A gripper's two jaws hang under an aluminium plate, 860 × 340 × 15 mm. When they squeeze a pack they bend the plate lengthwise with 550 N·m, and it gives too much. Each long edge is to get a stiffener underneath.

- Sideways, the room runs from the jaws' carriages, 146 mm from the plate's centre line, to the plate's edge at 170 mm.
- Downward, the jaws pass 40 mm below the plate's underside.
- The plate's top must stay accessible, and the stiffener must come off for repair.
- The tool's weight comes off the robot's payload.
- 600 a year.

Height gives stiffness, so the bar uses the room it has: 35 mm of the 40, and 20 mm of the 24 in width. At 840 mm it runs nearly the whole length of the plate.

Plate and two bars acting together have a second moment of area of about 925,000 mm⁴, against 95,600 for the plate alone. That is almost ten times stiffer. The bar's lower edge sees 550,000 × 37 / 925,000 = 22 MPa.

This holds only if the bars do not slide on the plate. Each bar therefore has ten M8 threads, five in each half, for screws from above. The pull to be passed on is about 8 kN in each half.

The section is plain, so the bar is sawn from 6061-T6 flat stock and only tapped, 19 mm deep. Aluminium keeps it light and lets it expand with the plate.

CAD program (CadQuery, mm):

```python
"""Frame bar. x runs along the plate, and z = 0 is the bar's lower face; the tapped face at z = 35 lies against the plate's underside.
The bar's middle, y = 0, runs 159 mm from the plate's centre line."""

import cadquery as cq

PITCH = {3: 0.5, 4: 0.7, 5: 0.8, 6: 1, 8: 1.25, 10: 1.5, 12: 1.75, 16: 2, 20: 2.5}


def tap_drill(d, depth):
    """Diameter and depth of the hole under a thread."""
    return round((d - PITCH[d]) * 20) / 20, depth + 3 * PITCH[d]


def tapped_hole(d, depth):
    """The room that one blind tapped hole leaves, down from the origin."""
    core, deep = tap_drill(d, depth)
    return (
        cq.Workplane("XZ")
        .polyline([
            (0, 0),
            (d / 2, 0),
            (d / 2, -depth),
            (core / 2, -depth),
            (core / 2, -deep),
            (0, -deep - 0.18 * core),
        ])
        .close()
        .revolve(360, (0, 0), (0, 1))
        .val()
    )


FRAME_BAR = (840, 20, 35)
FRAME_BAR_SPOTS = [(side * x, 0) for side in (-1, 1) for x in (400, 340, 280, 170, 60)]
FRAME_BAR_THREADS = tapped_hole(8, 19)

result = (
    cq.Workplane("XY")
    .box(*FRAME_BAR, centered=(True, True, False))
    .faces(">Z")
    .workplane(origin=(0, 0, FRAME_BAR[2]))
    .pushPoints(FRAME_BAR_SPOTS)
    .cutEach(lambda loc: FRAME_BAR_THREADS.moved(loc), True)
)
```
